Design the joint between a sloping leg and the rail it stands on, for the frame of a tabletop exhibit. There are two in the machine, and we build one machine a year.

Both bars are 10 x 10 mm with T-slots for M3 along the middle of each face. They lie side by side, the rail outside and the leg inside, and your part goes between them. Take the point where their centre lines cross in the side view as datum. The leg rises from it at 41° to the rail; its end is 4 mm up that line, and the rail's end is 8 mm along. The deck is 5 mm below the rail's centre line.

Each leg sees about 20 N along its length, both ways, when a child slaps the machine. The joint must hold the 41° by itself. Remember that a spanner has to reach every nut.

The part only has to join two parallel faces, so it can stay flat: a V of 1.5 mm stainless 304, laser-cut and tumbled, with its arms at 41°.

Each arm has two 3.4 mm holes 10 mm apart, because one bolt would let the leg swing. A bolt from one bar gets its nut on the side where the other bar lies. The first hole is therefore 21 mm from the crossing point. There the nut's corner clears the neighbouring bar by 21 x sin 41° - 5 - 3.2 = 5.6 mm, which leaves room for a socket.

The arms are 9.5 mm wide, so they stay inside the bars' outline and 0.25 mm off the deck. Left alone, the outer edges would meet in a sharp point 13.6 mm beyond the crossing, past both bars. I cut the V off square instead, 6 mm from the crossing on the arms' side, and round its corners by 1.5 mm.

The part in CadQuery (millimetres):

```python
"""Front foot bracket."""

import math
import cadquery as cq

FRONT_ANGLE = 41
SHEET, STRAP, PITCH, HOLE, CORNER_R = 1.5, 9.5, 10, 3.4, 1.5  # flat stainless brackets
FRONT_FOOT_HOLE = 21
FOOT_NOSE = 6
SIDES = (1, -1)


def polar(radius, angle):
    return cq.Vector(radius * math.cos(math.radians(angle)), radius * math.sin(math.radians(angle)), 0)


def foot_outline(angle, first_hole):
    """A V whose arms lie along a leg and its rail; x halves the angle."""
    half, length = angle / 2, first_hole + PITCH + STRAP / 2
    edge = polar(STRAP / 2, half + 90)
    nose = edge + polar((FOOT_NOSE - edge.x) / math.cos(math.radians(half)), half)
    arm = [polar(length, half) - edge, polar(length, half) + edge, nose]
    return [
        (STRAP / 2 / math.sin(math.radians(half)), 0),
        *[(p.x, p.y) for p in arm],
        *[(p.x, -p.y) for p in arm[::-1]],
    ]


outline = foot_outline(FRONT_ANGLE, FRONT_FOOT_HOLE)
thickness = SHEET
holes = [polar(FRONT_FOOT_HOLE + k, side * FRONT_ANGLE / 2).toTuple()[:2] for side in SIDES for k in (0, PITCH)]

result = (
    cq.Workplane("XY")
    .polyline(outline)
    .close()
    .extrude(thickness)
    .edges("|Z")
    .fillet(CORNER_R)
    .faces(">Z")
    .workplane(origin=(0, 0, 0))
    .pushPoints(holes)
    .hole(HOLE)
)
```
